This is the fixed outer tube of a batting tee's telescopic pole. Heights are from its bottom end, which stands on the base's floor.

Inside it slides a tube of 26.5 mm outside diameter, with a round groove of 2.25 mm radius centred 14 mm from the axis. Opposite the groove, a sprung button of 6.3 mm stands out to 19.5 mm from the axis. The last 2.5 mm of the button is a 45 degree nose. It must lock at seven heights, 34 mm apart, the lowest at 72 mm, and come free when a thumb presses it flush. Leave at least 3 mm of it showing.

A plastic foot is moulded round the lowest 50 mm and must neither turn nor pull off. The button brings 150 N down, and bats hit the pole sideways. Users part and rejoin the tubes outdoors, with grit about. We need 60,000 a year.

A long, close slide rules out moulding draft, so the tube is extruded in PP, then cut to 292 mm and drilled.

The bore is 26.9 mm, which gives 0.4 mm of play. The outside is 31 mm, so the wall is 2.05 mm: thinner than the 2.5 mm nose, so a flush button leaves only its nose in the hole and can be cammed in. Under 150 N the hole's edge sees a mean of 150 / (6.3 x 2.05) = 11.6 MPa. The button shows by 4 mm.

A round rail of 2 mm radius runs along the bore and keeps the button in line with the seven 6.5 mm holes opposite. The top hole is 16 mm under the rim. An eighth hole, from the same drill, sits 20 mm up; the foot's plastic fills it and keys there.

The mouth is coned inside at 20 degrees, which also ramps the rail, so the tubes rejoin easily.

The model, in FreeCAD:

```python
"""Lower tube."""

import FreeCAD as App
import Part
from FreeCAD import Vector
from math import radians, tan

PLAY, RIM_R, MOUTH_LEAD, MOUTH_ANGLE = 0.4, 0.5, 0.7, 20  # sliding play on the diameter, and the lead-in
RAIL_X = 14
RAIL_R = 2
BLEND_R = 0.5
LOWER_D, LOWER_L = 31, 292
HOLES, PITCH, HOLE_D, FIRST_HOLE = 7, 34, 6.5, 72  # height holes; the button bears on the whole wall
FOOT_KEY_Z = 20  # it fuses to the tube and fills a hole in it
MIDDLE_D = 26.5
LOWER_BORE = MIDDLE_D + PLAY


def grooved(d, r, length):
    """A cylinder less a round groove on its +x side."""
    groove = Part.makeCylinder(r, length, Vector(RAIL_X, 0, 0))
    body = Part.makeCylinder(d / 2, length).cut(groove)
    return body.makeFillet(BLEND_R, [e for e in body.Edges if isinstance(e.Curve, Part.Line)])


def mouth(bore):
    """What is turned out of a tube's top end, which is at z = 0. The cone also ramps the rail."""
    lead = bore / 2 + MOUTH_LEAD
    depth = lead / tan(radians(MOUTH_ANGLE))
    return Part.makeCone(0, lead, depth, Vector(0, 0, -depth))


def lower_holes():
    """Heights of the holes in the lower tube's one row: the foot's key, then the settings."""
    return [FOOT_KEY_Z, *(FIRST_HOLE + i * PITCH for i in range(HOLES))]


holes = [
    Part.makeCylinder(HOLE_D / 2, LOWER_D, Vector(0, 0, z), Vector(-1, 0, 0))
    for z in lower_holes()
]

tube = Part.makeCylinder(LOWER_D / 2, LOWER_L)
tube = tube.makeFillet(RIM_R, [e for e in tube.Edges if e.CenterOfMass.z > LOWER_L - RIM_R])
tube = tube.cut(grooved(LOWER_BORE, RAIL_R, LOWER_L))
tube = tube.cut(mouth(LOWER_BORE).translated(Vector(0, 0, LOWER_L)))

result = tube.cut(holes)
Part.show(result)
```
